A small board-mounted socket is needed for the signal leads of a servo drive. Each motor has four, so 4,000 a year. Each carries up to two signals and ground, at low current, indoors.

Datum: the mouth's plane and the board's surface. The plug has three contacts in a row, 1.25 mm apart and 1.75 mm above the board. Its nose is 4.56 mm wide and 2.5 mm high and enters 3.2 mm, parallel to the board. A key on top of the nose is 3.5 mm wide and 0.5 mm high. The plug should hold by friction and go in only one way up.

The board is 1.6 mm thick, with three 0.5 mm holes at the same pitch, 4.45 mm behind the mouth. Neighbouring parts leave a space 6.5 mm wide, 4.5 mm high and 7 mm long.

The socket is a nylon moulding with three brass pins. Nylon gives a little, which suits a plug held by friction: the mouth is 4.5 mm wide, 0.06 mm less than the nose.

With 0.5 mm walls the body comes to 5.5 mm wide and 3.5 mm high. It is 5.5 mm long, and the solid 2.3 mm behind the mouth holds the pins. A slot 3.5 mm wide through the top wall takes the plug's key, so the plug can't go in upside down.

The pins are 0.3 mm wide and 0.6 mm high. They stop 0.7 mm inside the mouth, where a misplaced plug is less likely to bend them. Their legs are 0.3 mm square, 0.42 mm across the corners, so they drop into the 0.5 mm holes. They stand 0.6 mm out of the board for soldering.

The model, in build123d:

```python
"""Bus socket."""

from build123d import *

BOARD_T = 1.6
SOCKET_PITCH = 1.25
SOCKET_L = 5.5
SOCKET_H = 3.5
SOCKET_LEG = 4.45
SOCKET_WALL = 0.5
SOCKET_MOUTH = 3.2


def socket_width(pins):
    return (pins - 1) * SOCKET_PITCH + 3


pins = 3

width = socket_width(pins)
with BuildPart() as socket:
    Box(SOCKET_L, width, SOCKET_H, align=(Align.MAX, Align.CENTER, Align.MIN))
    with Locations((0, 0, SOCKET_H / 2)):
        Box(2 * SOCKET_MOUTH, width - 2 * SOCKET_WALL, SOCKET_H - 2 * SOCKET_WALL, mode=Mode.SUBTRACT)
    with Locations((0, 0, SOCKET_H)):  # keyway
        Box(2 * SOCKET_MOUTH, width - 4 * SOCKET_WALL, 2 * SOCKET_WALL, mode=Mode.SUBTRACT)
    with Locations((-SOCKET_MOUTH, 0, SOCKET_H / 2)), GridLocations(0, SOCKET_PITCH, 1, pins):
        Box(5, 0.3, 0.6)
    with BuildSketch():
        with Locations((-SOCKET_LEG, 0)), GridLocations(0, SOCKET_PITCH, 1, pins):
            Rectangle(0.3, 0.3)
    extrude(amount=-BOARD_T - 0.6)

result = socket.part
```
